I want one corner piece to do two jobs on a toy car, six per car, so 180,000 a year. All sizes are from its outside corner.

Job one, four times: join two 1.5 mm plastic plates at right angles with M2 x 4 screws and nuts. The holes in the plates are 5.5 mm from the corner on the horizontal plate and 6.5 mm on the upright one. The horizontal plate's screw goes in first, and a socket of 6 mm outside diameter must then reach the upright's nut. A 2 mm axle crosses the upright plate 12 mm up. A sideways push on the car bends the joint with about 50 N·mm.

Job two, twice: stand on a flat bar, screwed down 6.5 mm from the corner, and carry a turning 2 mm axle 5.5 mm up. That axle loads each piece with about 1 N.

Children handle it with bare fingers.

At 180,000 a year a progressive die is the clear choice: pierce, notch, bend and part in one strip of DC01 steel. Tumbling takes off the burrs and zinc plating, about 5 µm thick, keeps rust away. Nickel would do that too, but it can set off a skin allergy in the children who handle the piece, and the EU's toy rules bar it on a part like this. The zinc gets a clear passivation with trivalent chromium, because the hexavalent kind is an allergen as well. The model below is the bare steel: the zinc takes 0.01 mm off each hole's diameter, which leaves screw and axle 0.19 mm of play.

The strip is 0.8 mm thick and 6.5 mm wide. At the bend 50 N·mm gives 50/(6.5 x 0.8²/6) = 72 MPa. At 0.5 mm it would be 185 MPa, about where this steel starts to yield.

The legs differ. The short one has its hole at 5.5 mm and the long one at 6.5 mm, each with 2.5 mm beyond, so they measure 8 and 9 mm. The long leg stops 2 mm under the crossing axle. Its extra length is for the socket, which passes the first screw's tip by 1 mm.

Both holes are 2.2 mm, right for an M2 screw and for a 2 mm axle to turn in. The leg ends have 2 mm corners for the fingers.

The part in build123d (millimetres):

```python
"""Bracket. The heel lies along x; the short leg points to +y, the long one to +z."""

from build123d import *

FRONT_TYRE_D = 26.5
REAR_TYRE_D = 36.5
MOTOR_D = 24
PLATE = 1.5  # thickness of the plastic plates and of the flat bar
FRONT_Z = FRONT_TYRE_D / 2
REAR_Z = REAR_TYRE_D / 2
DECK_Z = REAR_Z - MOTOR_D / 2  # top of the car's lower plate above the floor: the motor lies on it, with its shaft at the rear axle's height
BEAM_Z = DECK_Z + PLATE
M2_HOLE = 2.2  # in the bare steel; 5 µm of zinc all round leaves 2.19
BRACKET_T = 0.8
BRACKET_W = 6.5
SHORT_LEG_HOLE = FRONT_Z - BEAM_Z  # from the outside of the other leg
LONG_LEG_HOLE = 6.5  # a socket of 6 mm outside diameter passes the short leg's screw by 1 mm
BRACKET_END = 2.5  # beyond each hole
SHORT_LEG, LONG_LEG = SHORT_LEG_HOLE + BRACKET_END, LONG_LEG_HOLE + BRACKET_END
BRACKET_BEND_R = 0.8
BRACKET_CORNER_R = 2


def rounded(corners):
    """A sketch through corners (x, y, radius); a radius of 0 stays sharp."""
    with BuildSketch() as outline:
        with BuildLine():
            Polyline([(x, y) for x, y, _ in corners], close=True)
        make_face()
        for x, y, radius in corners:
            if radius:
                fillet(outline.vertices().sort_by_distance((x, y, 0))[0], radius)
    return outline.sketch


with BuildPart() as bracket:
    with BuildSketch(Plane.YZ):
        add(rounded([(0, 0, BRACKET_BEND_R + BRACKET_T), (SHORT_LEG, 0, 0), (SHORT_LEG, BRACKET_T, 0),
                     (BRACKET_T, BRACKET_T, BRACKET_BEND_R), (BRACKET_T, LONG_LEG, 0), (0, LONG_LEG, 0)]))
    extrude(amount=BRACKET_W / 2, both=True)
    fillet(bracket.edges().filter_by(Axis.Z).group_by(Axis.Y)[-1] + bracket.edges().filter_by(Axis.Y).group_by(Axis.Z)[-1], BRACKET_CORNER_R)
    with Locations((0, SHORT_LEG_HOLE, 0), Location((0, 0, LONG_LEG_HOLE), (90, 0, 0))):
        Hole(M2_HOLE / 2)

result = bracket.part
```
